Background: this closes the front of a cargo drone's nose, ahead of the battery hatch. The main power link is made outside, above it, so that people can see whether the aircraft is live.

Requirements (mm; x forward from the wing's leading edge, z up from the belly, y from the centre plane):
- Rests on the nose walls, whose tops fall from z = 133 at x = 76 to z = 101 at x = 144. Their outer faces are at y = ±102 and ±34 there. The walls are 5 mm board with edges cut square to its faces, so these heights are those of the outer edges.
- The hatch is hinged with tape along the edge at x = 76.
- Two pairs of 4 mm leads come up at y = +28 and −28, about x = 108. Each pair ends in a plug of 15.6 × 8 section that has to pass from below, already soldered.
- Inside, a clip holds one pair and the strapped battery the other, so neither pulls on this part.
- Showers. Light and cheap; 1,200 a year.

Nothing here needs a fold. The outer edges of the walls' tops lie in one plane, sloping at 25 degrees, so the deck is a flat trapezoid of 5 mm foam-core board, about 75 mm long down the slope, from one stroke of a steel-rule die.

It covers the walls' top edges out to their outer faces, which sheds rain over the joint. The walls run in at 45 degrees and their tops are cut square, so the deck touches only the outer edges; the inner ones lie 5 × cos 45° × 32/68 = 1.7 mm below it. A thick bead of gap-filling glue has to fill this wedge over the full thickness of the walls.

The holes are sized by the plugs, not by the leads, since the plugs are soldered on before they go through. Each is 18 × 10 mm with 2 mm corners, which leaves 1 mm or more along each side. The long side runs fore and aft. That keeps 46 mm of whole board between the holes. No grommet or socket is fitted, because both pairs are held inside.

Left open, the holes would let showers in: each has an area of 177 mm² and its two leads fill only 25, so about 150 mm² would face the sky above the battery space. Each is therefore closed by a plug of soft closed-cell foam, 19 × 11 × 10 mm, which is pressed in round the leads once their connector is through. It is 0.5 mm oversize on each side and stands 2.5 mm proud of both faces of the deck. The two leads lie one behind the other, and a slit 14 mm deep runs in from one end of the foam to take them. So it goes on from the side, and comes off again when the connector has to go back down. The two plugs together weigh less than 1 g.

CAD program (build123d, mm):

```python
"""Nose deck."""

import math
from build123d import *

BOARD = 5  # fuselage, ribs, fin and elevons
TAPE = 0.15
PANEL = 500
SPAN = 4 * PANEL
WING_Z = 130
NOSE_R, NOSE_SLOPE = 10, 24
CREASE_X = -40
NOSE_CORNER = NOSE_R / math.tan(math.radians(NOSE_SLOPE / 2)) - NOSE_R
CREASE_H = (NOSE_CORNER - CREASE_X) * math.tan(math.radians(NOSE_SLOPE))
HALF_W = 102
NOSE_X, SHOULDER_X, BAY_END_X, WAIST_X, TAIL_X = 144, 76, -308, -372, -707
WAIST_W = 70
FIN_T = BOARD
PLAN = [(TAIL_X, -FIN_T / 2 - BOARD - 0.1), (WAIST_X, -WAIST_W), (BAY_END_X, -HALF_W), (SHOULDER_X, -HALF_W), (NOSE_X, -HALF_W + NOSE_X - SHOULDER_X)]
DECK_REAR = -30
NOSE_DECK = [(DECK_REAR, WING_Z + TAPE + CREASE_H * (NOSE_CORNER - DECK_REAR) / (NOSE_CORNER - CREASE_X)), (SHOULDER_X, 133), (NOSE_X, 101)]
NOSE_TOP = NOSE_DECK[1:]
LEAD_HOLE_X = 108
LEAD_HOLE_Y = 28
LEAD_HOLE = (18, 10)


def level(line, x):
    """The second coordinate of a polyline at x."""
    (x0, y0), (x1, y1) = next(((a, b) for a, b in zip(line, line[1:]) if min(a[0], b[0]) <= x <= max(a[0], b[0])), line[-2:])
    return y0 + (y1 - y0) * (x - x0) / (x1 - x0)


def headings(line):
    return [math.atan2(b[1] - a[1], b[0] - a[0]) for a, b in zip(line, line[1:])]


def turns(line):
    """The angle of each fold, positive to the left."""
    ways = headings(line)
    return [math.remainder(b - a, math.tau) for a, b in zip(ways, ways[1:])]


def inset(line, depth):
    """A polyline moved to its left."""
    ways, bends = headings(line), [0, *turns(line), 0]
    return [(x - depth * math.sin(w + t / 2) / math.cos(t / 2), y + depth * math.cos(w + t / 2) / math.cos(t / 2)) for (x, y), w, t in zip(line, [ways[0], *ways], bends)]


def fold_line(line, thickness, depth=0.0, radii=None):
    """The layer at a depth in a board that lies left of the line. Folds have an inside radius of one thickness"""
    radii = [r + thickness - depth if t > 0 else r + depth for r, t in zip(radii or [thickness] * len(line), turns(line))]
    return FilletPolyline(*inset(line, depth), radius=radii) if radii else Line(*inset(line, depth))


def folded(plane, line, thickness, outline):
    """A board that is folded along a line in the plane, and cut square to its faces along the outline, which is seen from the side or from above."""
    with BuildLine(plane.offset(-SPAN / 2)) as section:
        fold_line(line, thickness)
    cutter = Solid.extrude(outline.face().moved(Pos(outline.face().normal_at() * -SPAN / 2)), outline.face().normal_at() * SPAN)
    facets = []
    for edge in section.wire().order_edges():
        along = edge.tangent_at(0.5)
        along *= math.copysign(1, along.dot(plane.x_dir))
        for face in (Face.extrude(edge, plane.z_dir * SPAN) & cutter).faces():
            facets.append(Solid.thicken(face, math.copysign(thickness, face.normal_at().dot(plane.z_dir.cross(along)))))
    return facets


def plan_view(depth, x0, x1):
    """The fuselage seen from above, at a depth under its outside."""
    with BuildSketch() as plan:
        with BuildLine():
            right = fold_line(PLAN, BOARD, depth)
            mirror(right, Plane.XZ)
            for x, y in (inset(PLAN, depth)[0], inset(PLAN, depth)[-1]):
                Line((x, y), (x, -y))
        make_face()
        with Locations(((x0 + x1) / 2, 0)):
            Rectangle(x1 - x0, 3 * HALF_W, mode=Mode.INTERSECT)
    return plan.sketch


def under_deck(x):
    """The underside of the hatch or the nose deck at x."""
    return Plane(Location((x, 0, level(NOSE_DECK, x)), (0, -math.degrees(headings(NOSE_DECK)[x > SHOULDER_X]), 0)))


BROW = under_deck(LEAD_HOLE_X)

with BuildPart() as deck:
    add(folded(Plane.XZ, NOSE_TOP, BOARD, plan_view(0, SHOULDER_X, NOSE_X)))
    with BuildSketch(BROW), GridLocations(0, 2 * LEAD_HOLE_Y, 1, 2):
        RectangleRounded(*LEAD_HOLE, 2)  # each passes an XT60 plug, which is pushed up through it from the hatch; slit foam then closes it round the leads
    extrude(amount=BOARD, mode=Mode.SUBTRACT)

result = deck.part
```
